- Front cover of a toy robot's shoulder torch: lets the light out and keeps fingers off the reflector.
- Datum: the torch's axis, z forward from the web behind the reflector.
- Bezel: bore 33.0 mm. Its lip has an opening of 30.8 mm and a rear face at z = 16.8. The bezel's front is at z = 18.4.
- Reflector: its flat rim faces forward at z = 15.2, and supports the lens from behind.
- Light: one white 5 mm LED at 20 mA on the axis; heat is negligible. The bare LED should not be plainly visible.
- The torch gets dropped, poked and used as a handle.
- Quantity: 100,000 a year.

Drops and poking fingers call for clear polycarbonate, which is tougher than acrylic or clear styrene.

The disc is 32.8 mm across, so it has 0.1 mm a side in the bore and 1 mm of rim behind the lip. Its 1.6 mm thickness fills the space between lip and reflector, which traps it.

The front carries raised dots on a 2 mm triangular pitch, 1.4 mm wide and 0.4 mm high. Their sloping sides break up the view of the LED. They end at z = 17.2, behind the bezel's front, so they are not scuffed when the torch stands on its nose.

A gate leaves a small stub, which would jam in the bore. One side of the rim is therefore flat, 15.75 mm from the axis. The stub has 0.75 mm of room there, and the flat still lies behind the lip.

CAD program (CadQuery, mm):

```python
"""Torch lens. Its rear face is drawn at z = 0, which is z = 15.2 from the brief's datum; z runs forward in both."""

import math
import cadquery as cq

lens_r = 15.4
dot_pitch = 2
gate_flat = lens_r + 0.35  # on the rims of lens and reflector: it keeps the gate's vestige off the bezel's bore


def make_torch_lens():
    dots = [((i + j / 2) * dot_pitch, j * dot_pitch * math.sqrt(3) / 2) for i in range(-12, 13) for j in range(-9, 10)]
    draft = math.tan(math.radians(1))
    lens = (
        cq.Workplane("XZ")
        .polyline([(0, 0), (lens_r + 1, 0), (lens_r + 1 - 1.6 * draft, 1.6), (0, 1.6)])
        .close()
        .revolve(360, (0, 0, 0), (0, 1, 0))
    )
    flat = (
        cq.Workplane("XZ")
        .polyline([(-20, 0), (gate_flat, 0), (gate_flat - 2 * draft, 2), (-20, 2)])
        .close()
        .extrude(20, both=True)
    )
    dot = cq.Solid.makeCone(0.7, 0.7 - 0.4 * math.tan(math.radians(40)), 0.4)
    texture = (
        cq.Workplane("XY", origin=(0, 0, 1.6))
        .pushPoints([p for p in dots if math.hypot(*p) < lens_r - 0.9])
        .eachpoint(lambda loc: dot.moved(loc), True)
    )
    return lens.intersect(flat).union(texture)


result = make_torch_lens()
```
